Joins a thermometer's pointer to its shaft. Heights count from the pointer's front face, plus toward the window.
- Pointer: 0.2 mm aluminium with a 2.1 mm hole and a 4.4 mm boss, fixed to the hub before assembly.
- Shaft: 0.8 mm hard steel wire. From 0.2 to 0.8 mm its end is flattened to 0.3 mm thick, still 0.8 mm wide; below that it is round.
- The hub is pushed on from the front and must not slip round. The shaft buckles at about 80 N.
- Bearing bush: front face at -1.8 mm; no contact allowed. The shaft hangs on a bimetal helix, sealed in a probe that the engine's oil heats from outside; the helix shortens as it heats and draws the shaft about 0.75 mm toward the bush by 140 °C.
- Window: at 2.2 mm.
- Silicone oil, vibration, up to 80 °C; the torque is tiny.
- Output: 10,000 a year.

The shaft's buckling load rules the bore. The hub grips only over a land 0.4 mm long, bored 0.7 mm; the hard flat end broaches its own two keyways through it. Pressing on is estimated at 70 N, to be tested. A longer land would raise that force.

Behind the land the bore opens to 0.85 mm. This pilots the round wire, so the hub goes on straight, and the land seats on the wire's shoulders at 0.2 mm.

The material is aluminium 6061-T4, light and ductile enough both for broaching and for staking. The hub is turned with its shank outward. The 2 mm shank passes through the pointer and is upset behind it to 2.6 mm, 0.6 mm thick, which leaves 1 mm to the bush when cold, and about 0.25 mm when the helix has shortened in the heat. The front flange is 3.7 mm across and 0.6 mm thick, with a 0.15 mm chamfer.

The model, in FreeCAD:

```python
"""Hub."""

import FreeCAD as App
import Part
from FreeCAD import Vector

SHAFT_D = 0.8  # hard-drawn wire
SPADE_T = 0.3
SPADE_GRIP = 0.01  # the edges of the shaft's flat end stay this tight in their keyways
POINTER_T = 0.2
HUB_D, HUB_T, HUB_CHAMFER = 3.7, 0.6, 0.15
HUB_BORE, HUB_SHANK_D, HUB_STAKE_D, HUB_STAKE_T = 0.7, 2, 2.6, 0.6
HUB_LAND_L, HUB_RELIEF_D = 0.4, 0.85  # only a short land grips, so the hub goes on lightly; the relief behind it pilots the shaft
HUB_SHANK_L = round(POINTER_T + HUB_STAKE_T * (HUB_STAKE_D**2 - HUB_RELIEF_D**2) / (HUB_SHANK_D**2 - HUB_RELIEF_D**2), 1)  # before staking

staked = True

hub = Part.makeCylinder(HUB_D / 2, HUB_T)
hub = hub.makeChamfer(HUB_CHAMFER, [e for e in hub.Edges if e.BoundBox.ZMin > HUB_T / 2])
shank_l = POINTER_T if staked else HUB_SHANK_L
hub = hub.fuse(Part.makeCylinder(HUB_SHANK_D / 2, shank_l, Vector(0, 0, -shank_l)))
if staked:
    # upset behind the pointer
    hub = hub.fuse(Part.makeCylinder(HUB_STAKE_D / 2, HUB_STAKE_T, Vector(0, 0, -POINTER_T - HUB_STAKE_T)))
    # the spade's keyways
    keyways = Part.makeCylinder((SHAFT_D - SPADE_GRIP) / 2, HUB_T).common(
        Part.makeBox(SHAFT_D, SPADE_T, HUB_T, Vector(-SHAFT_D / 2, -SPADE_T / 2, 0))
    )
    hub = hub.cut(keyways)
hub = hub.cut(Part.makeCylinder(HUB_BORE / 2, HUB_T))
relief_l = HUB_T + HUB_SHANK_L
relief = Part.makeCylinder(HUB_RELIEF_D / 2, relief_l, Vector(0, 0, HUB_T - HUB_LAND_L - relief_l))
hub = hub.cut(relief).removeSplitter()

result = hub
Part.show(result)
```
